A raised tray is wanted for a drone's battery. The pack is 126 × 120 × 30 mm, weighs 1.05 kg and lies with its 126 mm side across. It sits on foam and is held by two 20 mm straps that pass round pack and tray.

From the hub's centre, with aft positive: the pack's centre is 60 mm aft and the straps are at 46 and 80 mm. Four posts, each with an M3 screw from above, stand at (±50, 27) and (±18, 100).

Electronics below reach to 4 mm under the tray. Landings reach 3 g. Mass counts, since this sits high. Make 400 a year.

At 3 g the pack presses with 31 N, spread over its whole base, so a thin flat sheet will do. I use 2 mm phenolic laminate, routed and drilled. It doesn't conduct, but it is no barrier between the pack and the electronics 4 mm below: these lie within 19 mm of the centreline and end 26 mm aft, mostly under the open front window, where only the foam parts them from the pack.

The deck is 132 × 124 mm, a little larger than the pack. At each strap the edge has a notch 25 mm long and 3 mm deep. Its floor is in line with the pack's side, so the strap pulls straight and cannot creep out along the edge.

Six windows take out most of the middle and leave ribs between the posts. Near the middle, where the notches end, 36 mm of width remains. Taking the load as spread over the 73 mm between front and rear posts, the stress is 31 × 73 / 8 / 24 mm³ = 12 MPa.

CAD program (build123d, mm):

```python
"""Deck."""

from build123d import *

PLATE = 2
CLEAR = 3.2
INLET_Y = 100
INLET_BOLT = 18
DECK, DECK_Y = (132, 124), 58
DECK_POSTS = [(-50, 27), (50, 27), (-INLET_BOLT, INLET_Y), (INLET_BOLT, INLET_Y)]
BATTERY = (126, 120, 30)
STRAPS = (46, 80)
STRAP_WIDE = 20
CUT = Mode.SUBTRACT
SIDES = (1, -1)


def holes(points, d=CLEAR):
    with Locations(*points):
        Circle(d / 2, mode=CUT)


def windows(points, wide, deep, radius=3, angle=0):
    with Locations(*points):
        RectangleRounded(wide, deep, radius, rotation=angle, mode=CUT)


with BuildPart() as part:
    with BuildSketch():
        with Locations((0, DECK_Y)):
            RectangleRounded(*DECK, 8)
        windows([(s * (BATTERY[0] / 2 + 5), y) for s in SIDES for y in STRAPS], 10, STRAP_WIDE + 5, 2.2)
        windows([(x, 65) for x in (-39, 0, 39)], 30, 50, 6)
        windows([(0, 18)], 76, 28, 6)
        windows([(s * 41, 105) for s in SIDES], 30, 16, 6)
        holes(DECK_POSTS)
    extrude(amount=PLATE)

result = part.part
```
